This is the moving jaw of a parallel gripper; the customer's finger bolts to it. Datum: underside, on the finger seat's centre line, +X outward, mm.

- Finger: two M6 along X at z 16.5 and 30.5; the jaw ends at z 37.5.
- Guide: a channel 17 wide, floor at z −0.5, top at z 6.5. Two rows of seven 4 mm balls at y ±8, z 3, which roll 5.5 along the jaw.
- Drive: a lever tip, 7 mm round and 6 thick, pushes along X at x −3.8. Its centre moves between z 0.6 and 1.5.
- Ends: a 1.5 thick ball retainer at each end, on two M3 screws 7.5 apart at z 4.25. With retainers, stay within x −19 and +20.

Grip reaches 375 N at the upper M6. Outside loads are 171.5 N upward and 44 N sideways at the tip. No play is allowed. Greased for life, 4,000 a year.

The balls decide the material: stainless 420, milled from flat bar while soft, then hardened and ground in the races, finger faces and socket.

Seven balls take 28 mm and roll 5.5 mm, so the slide is 34.2 mm long, with 0.7 mm to spare. It is 15 mm wide, 1 mm clear of each channel wall, and 8.5 mm high. Gothic-arch races let each ball bear without play.

The finger post is 12 × 15 mm and 29 mm high. Across the lower thread 375 × 14 / (9 × 12² / 6) gives 24 MPa, so the post has strength to spare. A 0.5 mm radius eases the root.

The lever's socket is 7.1 mm long, for 0.1 mm of play, and 9.2 mm wide. At 6 mm deep it clears the top of the tip by 1 mm. Its mouth has only a 0.3 mm chamfer, so the tip always bears on the flat wall above.

CAD program (CadQuery, mm):

```python
"""Jaw."""

from math import cos, radians, sin, tan
import cadquery as cq

PITCH = {3: 0.5, 4: 0.7, 5: 0.8, 6: 1.0}
RUN_OUT = 3  # pitches of drilled hole past a blind thread
DRILL_POINT = 140
MOUTH = 0.3
EDGE = 0.3
ROOT_R = 0.5  # hidden inside corners of hardened pieces
BODY_H = 80
RAIL_H = 12
TRACK_DEPTH = 7
RACE_Y, RACE_Z = 8, 8.5  # the ball line, from the rail's underside
BALL_D = 4
RACE_R, CONTACT, LIP_R = 2.12, 45, 0.2
RACE_BACK, RACE_RISE = ((RACE_R - BALL_D / 2) * f(radians(CONTACT)) for f in (cos, sin))  # from the ball's centre to a flank's
JAW_STROKE, JAW_GAP = 11, 48
JAW_W, SLIDE_H, SLIDE_GAP = 15, 8.5, 0.5
SLIDE_IN, SLIDE_OUT = 17.2, 17  # from the post's middle; the inner plates stay 0.6 apart when closed
POST_T, POST_H, POST_R = 12, 29, 0.5
FINGER_M, FINGER_PITCH, FINGER_DROP = 6, 14, 7  # ISO metric M6 threads for the fingers
SOCKET_W, SOCKET_DEPTH, SOCKET_R = 9.2, 6, 1.6
PLATE_M = 3
PLATE_PITCH = 7.5
PLATE_THREAD_DEPTH = 6
PLATE_MOUTH = 0.4
JAW_X = (JAW_GAP + POST_T) / 2
JAW_Z = BODY_H + RAIL_H - TRACK_DEPTH + SLIDE_GAP
JAW_H = SLIDE_H + POST_H
JAW_RACE_Z = BODY_H + RACE_Z - JAW_Z
PIVOT_X = 20.7
TIP_D = 7
TIP_PLAY = 0.1  # the tip is milled from both sides and not ground; the grip always holds it on one flank
TIP_X = PIVOT_X + JAW_STROKE / 2
SOCKET_X, SOCKET_L = TIP_X - JAW_X, TIP_D + TIP_PLAY
SIDES = (-1, 1)
RACES = [s * RACE_Y for s in SIDES]
FINGER_ZS = [JAW_H - FINGER_DROP - k * FINGER_PITCH for k in (0, 1)]


def point_length(d):
    return d / 2 / tan(radians(DRILL_POINT / 2))


def tap_drill(m):
    return m - PITCH[m]


def drilled_depth(m, depth):
    return depth + RUN_OUT * PITCH[m]


def turned(profile):
    """A solid of revolution about Z, from its (radius, z) corners."""
    return cq.Workplane("XZ").polyline(profile).close().revolve(360, (0, 0), (0, 1))


def through_hole(d, length, mouth=MOUTH):
    r = d / 2
    return turned([(0, 0), (r + mouth, 0), (r, mouth), (r, length - mouth), (r + mouth, length), (0, length)])


def tapped_hole(m, depth, mouth=MOUTH):
    core, end = tap_drill(m), drilled_depth(m, depth)
    return turned([(0, 0), (m / 2 + mouth, 0), (m / 2, mouth), (m / 2, depth), (core / 2, depth), (core / 2, end), (0, end + point_length(core))])


def cut(part, tool, places, into):
    """Takes the tool out of the part at each place, pointing along into."""
    for p in places:
        part = part.cut(cq.Workplane(obj=tool.val().moved(cq.Plane(origin=p, normal=into).location)))
    return part


def race(side):
    """A gothic arch about the ball line's height, its point inward in the jaw."""
    y = side * (RACE_Y + RACE_BACK)
    upper, lower = (
        cq.Workplane("YZ", origin=(0, y, JAW_RACE_Z + rise)).circle(RACE_R).extrude(SLIDE_IN + SLIDE_OUT, both=True)
        for rise in (RACE_RISE, -RACE_RISE)
    )
    return upper.intersect(lower)


def race_lip(e):
    """Whether an edge is one where a race meets the jaw's wall."""
    c = e.Center()
    return abs(abs(c.y) - JAW_W / 2) < 0.01 and abs(c.z - JAW_RACE_Z) < RACE_R


def race_mouth():
    """The lead-in for the balls at a race's end."""
    r = BALL_D / 2 + MOUTH
    return turned([(0, 0), (r, 0), (0, r)])


# Seen from the side: the post stands on the origin, and +X is outward.
t = POST_T / 2
part = (
    cq.Workplane("XZ")
    .polyline([(-SLIDE_IN, 0), (SLIDE_OUT, 0), (SLIDE_OUT, SLIDE_H), (t, SLIDE_H), (t, JAW_H), (-t, JAW_H), (-t, SLIDE_H), (-SLIDE_IN, SLIDE_H)])
    .close()
    .extrude(JAW_W / 2, both=True)
    .edges(cq.selectors.BoxSelector((-POST_T, -1, SLIDE_H - 1), (POST_T, 1, SLIDE_H + 1)))
    .fillet(POST_R)
)
part = part.edges("(not (|Y or <X or >X)) or (|Y and >Z)").fillet(EDGE)

for s in SIDES:
    part = part.cut(race(s))
part = part.edges("|X").filter(race_lip).fillet(LIP_R)

# socket for the lever's tip
socket = (
    cq.Workplane("XY", origin=(SOCKET_X, 0, 0))
    .rect(SOCKET_L, SOCKET_W)
    .extrude(SOCKET_DEPTH)
    .edges("|Z")
    .fillet(SOCKET_R)
    .faces(">Z")
    .edges()
    .fillet(ROOT_R)
)
part = part.cut(socket)
part = part.newObject(part.faces("<Z").val().innerWires()[0].Edges()).chamfer(EDGE)

part = cut(part, through_hole(FINGER_M, POST_T), [(-POST_T / 2, 0, z) for z in FINGER_ZS], (1, 0, 0))
for x, way in ((-SLIDE_IN, 1), (SLIDE_OUT, -1)):
    part = cut(part, tapped_hole(PLATE_M, PLATE_THREAD_DEPTH, PLATE_MOUTH), [(x, s * PLATE_PITCH / 2, SLIDE_H / 2) for s in SIDES], (way, 0, 0))
    part = cut(part, race_mouth(), [(x, y, JAW_RACE_Z) for y in RACES], (way, 0, 0))

result = part
```
